Forty of these posts a year hold up the flat lid of an underwater electronics box, each taking up to 8 kN of compression when the sea presses on the lid at 6 bar. A post stands on a 1.5 mm equipment tray, which it must also hold down, and the lid's underside lies 88.5 mm above the tray's top face. Under the tray's 4.5 mm hole is a 4 mm brace with an M4 thread, then 3 mm of free depth; the lid must lift off without touching the posts' fixings, and the inside is dry.

The lid only needs something to rest on, so the top is a plain face and all the fixing is at the foot. I start from hexagon bar, 10 mm across flats, because a spanner can then turn the post in and only the ends need turning.

In 6061-T6 the section is 87 mm², but the foot bears on the tray round a 4.5 mm hole, on 71 mm². There 8 kN makes 113 MPa, under half of yield. Buckling at 88.5 mm length would take about 52 kN.

The M4 stud is part of the post and 6 mm long. Its first 1.5 mm is relieved to 3 mm diameter, which is the tray's thickness, so the shoulder seats fully and the thread fills the brace. The stud only clamps the tray; the lid's load goes through the shoulder.

The model, in build123d:

```python
"""Pillar."""

from math import acos, sin, tan
from build123d import *

FLANGE_Z = 312
FLANGE_T = 8
LID_Z = FLANGE_Z + FLANGE_T
BRACE_Z = 226
BRACE_T = 4
TRAY_T = 1.5
TRAY_Z = BRACE_Z + BRACE_T
PILLAR_AF, PILLAR_STUD = 10, 6
PILLAR_H = LID_Z - TRAY_Z - TRAY_T


def outline(corners, plane=Plane.XY, radius=0):
    """A sketch through corners (x, y) or (x, y, size): a positive size rounds that corner, a negative one chamfers it."""
    runs = []
    for k, corner in enumerate(corners):
        here, size = Vector(corner[:2]), corner[2] if len(corner) > 2 else radius
        back, on_ = ((Vector(corners[j % len(corners)][:2]) - here).normalized() for j in (k - 1, k + 1))
        half = acos(max(-1, min(1, back.dot(on_)))) / 2
        reach = size / tan(half) if size > 0 else -size
        middle = here + (back + on_).normalized() * (size / sin(half) - size) if size > 0 else None
        runs.append((here + back * reach, middle, here + on_ * reach))
    with BuildSketch(plane) as sketch:
        with BuildLine():
            for (start, middle, end), (following, _, _) in zip(runs, runs[1:] + runs[:1]):
                if middle is not None:
                    ThreePointArc(start, middle, end)
                elif (end - start).length > 1e-6:
                    Line(start, end)
                if (following - end).length > 1e-6:
                    Line(end, following)
        make_face()
    return sketch.sketch


def turn(piece, profile):
    """Revolves a half section of (diameter, z) corners about z."""
    piece.section = outline([(d / 2, *rest) for d, *rest in profile], Plane.XZ)
    revolve(piece.section, Axis.Z)


def done(piece):
    """The solid, with the features that its programs are written from."""
    part = piece.part
    part.features = lambda: {name: getattr(piece, name, None) for name in ("holes", "undrilled", "seats", "section")}
    return part


with BuildPart() as pillar:
    turn(pillar, [(0, -PILLAR_STUD), (4, -PILLAR_STUD, -0.4), (4, -1.5), (3, -1.5), (3, 0), (15, 0), (15, PILLAR_H, -1.5), (0, PILLAR_H)])
    with BuildSketch(Plane.XY.offset(-PILLAR_STUD)):
        RegularPolygon(PILLAR_AF / 2, 6, major_radius=False)
    extrude(amount=PILLAR_H + PILLAR_STUD, mode=Mode.INTERSECT)

result = done(pillar)
```
